Wanted: the visible top cover of a low farm robot, 150 a year, without injection moulding.

Datum: floor level at the middle of the four wheels; x to the left, y rearward, z up.

- It rests on four M4 posts with tops at z = 151.65, at x = ±152, y = -180 and 229.
- It sheds water past a lid 324 mm wide, from y = -215 to 239, whose seal is at z = 132 to 136.
- Beneath it, an antenna reaches z = 165 at (-78, 24) and a plug z = 164 at (-42, 14).
- Tyres begin at |x| = 208.
- Behind it a rake swings up about an axis at y = 203, z = 98. Its arms pass the cover's sides at |x| = 177, and its hood passes the rear corners 75 mm from the axis.
- A bumper overhangs its front by up to 40 mm. Struck, it slides 30.4 mm further back, and nuts behind it pass under the cover's nose at up to z = 139. The cover must come off rearward without removing the bumper.
- A hand reaches a handle below the tail, within |x| = 50.
- Fittings on top: beacon, 54 mm base and 16 mm thread, at (0, -10); button, 16 mm thread, at (0, 128); two charging discs, 35 mm with M5 studs, at (±117, 183).
- Lamps beneath, at (±72, -103) and (±60, 88), must be seen from above, through opal lenses that are bonded to the cover's underside and keep the water out.
- Sunlight, ammonia, hosing, 30 °C swings.

The cover is large, light and only lightly loaded. I vacuum form it from 3 mm ASA in a hollow tool and rout the hem and openings. The wall thins to about 2.35 mm, so the deck's top is at z = 154. The sides have 3 degrees of draft.

A flat deck would hit the antenna and plug, so an oval crown rises 25 mm in the middle. Flat pads on it carry the beacon and the button. The discs sit on the flat deck behind it.

The hem hangs 27 mm, to z = 127, below the lid's seal. It is only 8 mm deep at the nose, which lets the cover tilt and draw out from under the bumper, and rises to 13 mm over the handle. Behind the front axle the sides swell to |x| = 194 and hang 38 mm, still 14 mm from the tyres.

Two eye-shaped openings and two curved slots show the lamps. The post holes are 5.5 mm for M4 screws, because ASA grows about 0.4 mm more than the aluminium body from middle to end.

The part in FreeCAD (millimetres):

```python
"""Shell. Its z = 0 is the top of the deck, 154 mm above the floor; x and y are the robot's."""

import math
import FreeCAD as App
import Part
from FreeCAD import Vector

SIDES = (1, -1)
CLEAR = {2.5: 2.9, 3: 3.4, 4: 4.5, 5: 5.5, 6: 6.6}  # ISO 273 medium clearance holes
SHELL_DRAFT = 3
SHELL_EDGE = 7
SHELL_WALL = 2.35
SHELL_PLAN = [(174, -228, 14), (174, -128, 14), (194, -92, 50), (194, 14, 70), (174, 60, 30), (174, 249, 12), (116, 249, 14), (90, 278, 16)]  # half the hem: x, y, radius
SKIRT, CHEEK_SKIRT, CHEEK_YS = 27, 38, (-92, -60, 14, 46)
GRIP_SKIRT, GRIP_XS = 13, (50, 62)  # the hem rises over the handle
NOSE_SKIRT, NOSE_YS = 8, (-222, -212)  # and under the bumper, so that the shell draws out backward
CROWN_PLAN = [(0, -164), (75, -148), (123, -114), (143, -58), (138, 0), (112, 76), (62, 148), (0, 180)]
CROWN_APEX = (0, -15)
CROWN_RISE = [(1.06, -3), (1, 0), (0.94, 4), (0.85, 9), (0.7, 14.5), (0.5, 20), (0.3, 23.3), (0.12, 24.7)]  # share of the plan, height
BOSS_PLAN, BOSS_TOP, BOSS_FLARE = [(0, -48), (23, -39), (32, -12), (23, 20), (0, 38)], 29, 45
BUTTON_PLAN, BUTTON_TOP = [(0, 106), (11, 113), (15, 128), (10, 141), (0, 146)], 15
NOSE = [(-150, 13, 5), (-125, 10, 14.2), (-90, 9, 21), (-50, 12, 25)]  # ridge between the eyes: y, half width, height
SPINE = [(30, 12, 25), (60, 8, 22.6), (90, 7, 18.6), (118, 8, 14)]  # ridge from the boss to the button
BEACON_Y, BUTTON_Y, FITTING_D = -10, 128, 16
EYE = [(21, -84, 5), (70, -73, 90), (104, -60, 25), (127, -74, 6), (98, -118, 70), (25, -144, 12)]
INDICATOR, INDICATOR_W = [(75, 62), (62, 91), (42, 108)], 10
LENS_PATCH = {"eye": (14, 132, -149, -56), "indicator": (31, 86, 51, 119)}  # outlines of the lenses bonded beneath: x0, x1, y0, y1; only the names are used here
DOCK_X = 117
DOCK_Y = 183
TUB_HALF = 162
TUB_REAR = 239
RIM_W = 20
RIM_X, RIM_REAR = TUB_HALF - RIM_W / 2, TUB_REAR - RIM_W / 2
POSTS = [(s * RIM_X, y) for s in SIDES for y in (-180, RIM_REAR)]  # the front pair, just behind the bumper's edge


def both_sides(half):
    """The whole of an outline that is symmetric about the zero of its first axis."""
    return [*half, *((-p[0], *p[1:]) for p in reversed(half) if p[0])]


def rounded(corners):
    """The edges, in order, of an outline within corners (x, y, radius)."""
    arcs = []
    for before, (x, y, radius), after in zip(corners[-1:] + corners[:-1], corners, corners[1:] + corners[:1]):
        corner = Vector(x, y, 0)
        u = (Vector(before[0], before[1], 0) - corner).normalize()
        v = (Vector(after[0], after[1], 0) - corner).normalize()
        half = u.getAngle(v) / 2
        inward = (u + v).normalize()
        reach = radius / math.tan(half)
        middle = corner + inward * (radius / math.sin(half) - radius)
        arcs.append(Part.Arc(corner + u * reach, middle, corner + v * reach).toShape())
    edges = []
    for arc, following in zip(arcs, arcs[1:] + arcs[:1]):
        start, end = arc.valueAt(arc.LastParameter), following.valueAt(following.FirstParameter)
        edges += [arc, Part.LineSegment(start, end).toShape()]
    return edges


def egg(half, z, share=1.0, grow=0.0, about=(0, 0)):
    """A smooth closed section at height z: the plan scaled about a point, then grown all round."""
    whole = both_sides(half)
    centre = Vector(about[0], about[1], 0)
    plan = [centre + (Vector(x, y, 0) - centre) * share for x, y in whole]
    out = [(b - a).cross(Vector(0, 0, 1)).normalize() for a, b in zip(plan[-1:] + plan, plan[1:] + plan[:1])]
    spans = [math.dist(a, b) for a, b in zip(whole, whole[1:] + whole[:1])]
    points = [p + n * grow + Vector(0, 0, z) for p, n in zip(plan, out)]
    curve = Part.BSplineCurve()
    curve.interpolate(Points=points, PeriodicFlag=True, Parameters=[float(sum(spans[:k])) for k in range(len(spans) + 1)])
    return Part.Wire([curve.toShape()])


def loft(sections):
    """A smooth solid through closed sections."""
    return Part.makeLoft(sections, True, False, False, 8)


def edges_at(shape, z):
    """The level edges at height z."""
    return [e for e in shape.Edges if abs(e.CenterOfMass.z - z) < 0.001]


def drafted_tray(plan, low, top, draft, edge, inset):
    """A drafted body on a plan, with a rounded top edge, made smaller all round by inset."""
    high = top - inset
    lean = (high - low) * math.tan(math.radians(draft))
    walls = []
    for e in rounded(both_sides(plan)):
        start = e.valueAt(e.FirstParameter)
        inward = Vector(0, 0, 1).cross(e.tangentAt(e.FirstParameter))
        foot = start + inward * inset + Vector(0, 0, low)
        head = start + inward * (inset + lean) + Vector(0, 0, high)
        flank = Part.LineSegment(foot, head).toShape()
        if isinstance(e.Curve, Part.Circle):
            walls.append(flank.revolve(e.Curve.Center, e.Curve.Axis, math.degrees(e.LastParameter - e.FirstParameter)))
        else:
            walls.append(flank.extrude(e.valueAt(e.LastParameter) - start))
    caps = []
    for z in (low, high):
        rim = [e for wall in walls for e in edges_at(wall, z)]
        caps.append(Part.Face(Part.Wire(Part.sortEdges(rim)[0])))
    skin = Part.makeShell(walls + caps)
    skin.sewShape()
    tray = Part.makeSolid(skin)
    return tray.makeFillet(edge - inset, edges_at(tray, high))


def crown(inset):
    """The oval crown, or the same surface inset further in."""
    reach = max(x for x, _ in CROWN_PLAN)
    rows = [CROWN_RISE[0], *CROWN_RISE, CROWN_RISE[-1]]
    slopes = [math.atan((c[1] - a[1]) / ((a[0] - c[0]) * reach)) for a, c in zip(rows, rows[2:])]
    return loft([egg(CROWN_PLAN, z - inset * math.cos(a), share, -inset * math.sin(a), CROWN_APEX) for (share, z), a in zip(CROWN_RISE, slopes)])


def pad(plan, top, high, inset):
    """A flat-topped boss whose flank flares into the crown."""
    flare = math.radians(BOSS_FLARE)
    return loft([egg(plan, top - inset - drop, grow=drop * math.tan(flare) - inset * (1 - math.sin(flare)) / math.cos(flare)) for drop in (high, 0)])


def ridge(rows, inset):
    """A low round-backed ridge along the middle; its flanks run out under the crown."""
    sections = []
    for y, half, top in rows:
        left = Vector(-2 * half, y, top - inset - 5)
        right = Vector(2 * half, y, top - inset - 5)
        arch = Part.Arc(left, Vector(0, y, top - inset), right)
        sections.append(Part.Wire([arch.toShape(), Part.LineSegment(right, left).toShape()]))
    return loft(sections)


def shell_body(inset=0.0):
    body = drafted_tray(SHELL_PLAN, -CHEEK_SKIRT - 1, 0, SHELL_DRAFT, SHELL_EDGE, inset)
    for part in (
        crown(inset),
        ridge(NOSE, inset),
        ridge(SPINE, inset),
        pad(BOSS_PLAN, BOSS_TOP, 11, inset),
        pad(BUTTON_PLAN, BUTTON_TOP, 10, inset),
    ):
        body = body.fuse(part)
    return body.removeSplitter()


def window_outline(kind, side):
    if kind == "eye":
        return Part.Face(Part.Wire(rounded([(side * x, y, r) for x, y, r in EYE])))
    a, m, b = (Vector(side * x, y, 0) for x, y in INDICATOR)
    arc = Part.Arc(a, m, b).toShape()
    centre = arc.Curve.Center
    half = INDICATOR_W / 2
    a_out, m_out, b_out = (p + (p - centre).normalize() * half for p in (a, m, b))
    a_in, m_in, b_in = (p - (p - centre).normalize() * half for p in (a, m, b))
    a_end = a - arc.tangentAt(arc.FirstParameter) * half
    b_end = b + arc.tangentAt(arc.LastParameter) * half
    arcs = [(a_out, m_out, b_out), (b_out, b_end, b_in), (b_in, m_in, a_in), (a_in, a_end, a_out)]
    return Part.Face(Part.Wire([Part.Arc(*points).toShape() for points in arcs]))


SHELL_HOLES = {CLEAR[5]: POSTS + [(s * DOCK_X, DOCK_Y) for s in SIDES], FITTING_D + 0.3: [(0, BEACON_Y), (0, BUTTON_Y)]}  # the M4 screws leave the shell room to grow with heat
SHELL_HEM = [(-300, -NOSE_SKIRT), *zip(NOSE_YS, (-NOSE_SKIRT, -SKIRT)), *zip(CHEEK_YS, (-SKIRT, -CHEEK_SKIRT, -CHEEK_SKIRT, -SKIRT)), (300, -SKIRT)]
GRIP_HEM = both_sides([(GRIP_XS[0], -GRIP_SKIRT), (GRIP_XS[1], -SKIRT)])

shell = shell_body().cut(shell_body(SHELL_WALL))

hem = [Vector(-250, y, z) for y, z in [*SHELL_HEM, (300, -60), (-300, -60)]]
shell = shell.cut(Part.Face(Part.makePolygon(hem + hem[:1])).extrude(Vector(500, 0, 0)))

grip = [Vector(x, SHELL_PLAN[-1][1] - 10, z) for x, z in GRIP_HEM]
shell = shell.cut(Part.Face(Part.makePolygon(grip + grip[:1])).extrude(Vector(0, 20, 0)))

for kind in LENS_PATCH:
    for s in SIDES:
        window = window_outline(kind, s).translated(Vector(0, 0, -40))
        shell = shell.cut(window.extrude(Vector(0, 0, 80)))

for diameter, places in SHELL_HOLES.items():
    for x, y in places:
        shell = shell.cut(Part.makeCylinder(diameter / 2, 100, Vector(x, y, -50)))

result = shell
Part.show(result)
```
